The welded centre of a yacht's steering wheel: it joins ten spokes to the ring that drives the steering shaft. Datum: its rear face; angles from a common mark.

- Spokes: 316 tube, Ø16 x 1, in pairs at 90° and every 72°, ending at radius 137. There a pair's centres are 25.6 mm apart, evenly about the hub's mid-length, each leaning 0.9° toward its partner.
- Inside: a sleeve Ø58.94 h7, 53 long from the datum, Ø59.6 over its first 2.5 mm. Its last 1 mm must stand out in front.
- Each end: a clamping ring of Ø86, with a 2.5 mm lip whose 45° inner face opens from Ø80.6 to Ø85.6.
- On Ø72, every 72°: M5 screws right through, from 120°; driving pins Ø3.92, entering 7 mm from the rear, from 134°.
- 250 N·m in all, which bends each spoke with 17 N·m at the hub.
- Salt spray; water must drain.
- 300 a year.

Welding 1 mm tube to a thick ring is the difficulty: the tube would burn before the ring melts. Slots 24 x 8 mm, milled 23 mm deep from both ends, run behind the sockets and leave a skin of 2.3 to 3 mm at each weld. They also lighten the hub, and drain where they break into the end bevels.

The body is 316 like the tubes, turned from hollow bar to Ø87 x 52, which leaves 1 mm of sleeve standing out. Bevels of 3.5 x 45° fit under the rings' lips with 0.3 mm of radial gap.

Each Ø16.1 socket passes the skin and the slot and goes on through the inner wall. The tube is held at two places, so the weld alone doesn't take the 17 N·m.

The bore is Ø59 H7, finished after welding because the heat pulls it out of round. At the rear it opens to Ø60 for 6 mm, clear of the sleeve's root. Screw passages of Ø5.5 and pin holes of Ø4 H7, 8 deep, lie in the solid parts between the slots.

The part in CadQuery (millimetres):

```python
"""Spoke hub."""

import cadquery as cq

HUB_D = 87
HUB_L, HUB_BEVEL, HUB_BORE, SOCKET_D = 52, 3.5, 59, 16.1  # both ends lie under the lips of the rings
HUB_RECESS_D, HUB_RECESS_L = 60, 6  # clears the root of the sleeve
HOLLOW_W, HOLLOW_L, HOLLOW_DEPTH = 8, 24, 23  # one crosses each socket, and drains under the ring's lip
PAIRS, ROW_GAP, LEAN = 5, 28.5, 0.9
SPOKE_WALL = 1
SKIN_T = 3 * SPOKE_WALL  # over a hollow, so that hub and spoke fuse at one heat
BOLT_CIRCLE, PIN_ANGLE, SCREW_ANGLE = 72, 134, 120  # pins and screws lie between the hollows
DRIVE_HOLE_D, DRIVE_HOLE_L = 4, 8  # take the tails of the clutch pins, 1.5 d from bore, hollow and screw passage
SCREW_CLEAR_D = 5.5
HOLLOW_R = HUB_D / 2 - SKIN_T - HOLLOW_W / 2


def sockets():
    """Where each spoke passes the hub's skin, with z along the spoke."""
    return [cq.Location((0, 0, 0), (0, 0, 1), i * 360 / PAIRS)
            * cq.Location((0, HUB_D / 2, (HUB_L + row * ROW_GAP) / 2))
            * cq.Location((0, 0, 0), (1, 0, 0), -90 - row * LEAN)
            for i in range(PAIRS) for row in (1, -1)]


hub = (
    cq.Workplane("XZ")
    .polyline([
        (HUB_RECESS_D / 2, 0),
        (HUB_D / 2 - HUB_BEVEL, 0),
        (HUB_D / 2, HUB_BEVEL),
        (HUB_D / 2, HUB_L - HUB_BEVEL),
        (HUB_D / 2 - HUB_BEVEL, HUB_L),
        (HUB_BORE / 2, HUB_L),
        (HUB_BORE / 2, HUB_RECESS_L + (HUB_RECESS_D - HUB_BORE) / 2),
        (HUB_RECESS_D / 2, HUB_RECESS_L),
    ])
    .close()
    .revolve(360, (0, 0, 0), (0, 1, 0))
)

screw_holes = (
    cq.Workplane("XY")
    .polarArray(BOLT_CIRCLE / 2, SCREW_ANGLE, 360, PAIRS)
    .circle(SCREW_CLEAR_D / 2)
    .extrude(HUB_L)
)
drive_holes = (
    cq.Workplane("XY")
    .polarArray(BOLT_CIRCLE / 2, PIN_ANGLE, 360, PAIRS)
    .circle(DRIVE_HOLE_D / 2)
    .extrude(DRIVE_HOLE_L)
)
hollows = (
    cq.Workplane("XY")
    .polarArray(HOLLOW_R, 90, 360, PAIRS)
    .slot2D(HOLLOW_L, HOLLOW_W, 90)
    .extrude(HOLLOW_DEPTH)
)
spoke_holes = (
    cq.Workplane("XY")
    .pushPoints(sockets())
    .cylinder(HUB_D / 2, SOCKET_D / 2, combine=False)
)

result = (
    hub.cut(screw_holes)
    .cut(drive_holes)
    .cut(hollows)
    .cut(hollows.translate((0, 0, HUB_L - HOLLOW_DEPTH)))
    .cut(spoke_holes)
)
```
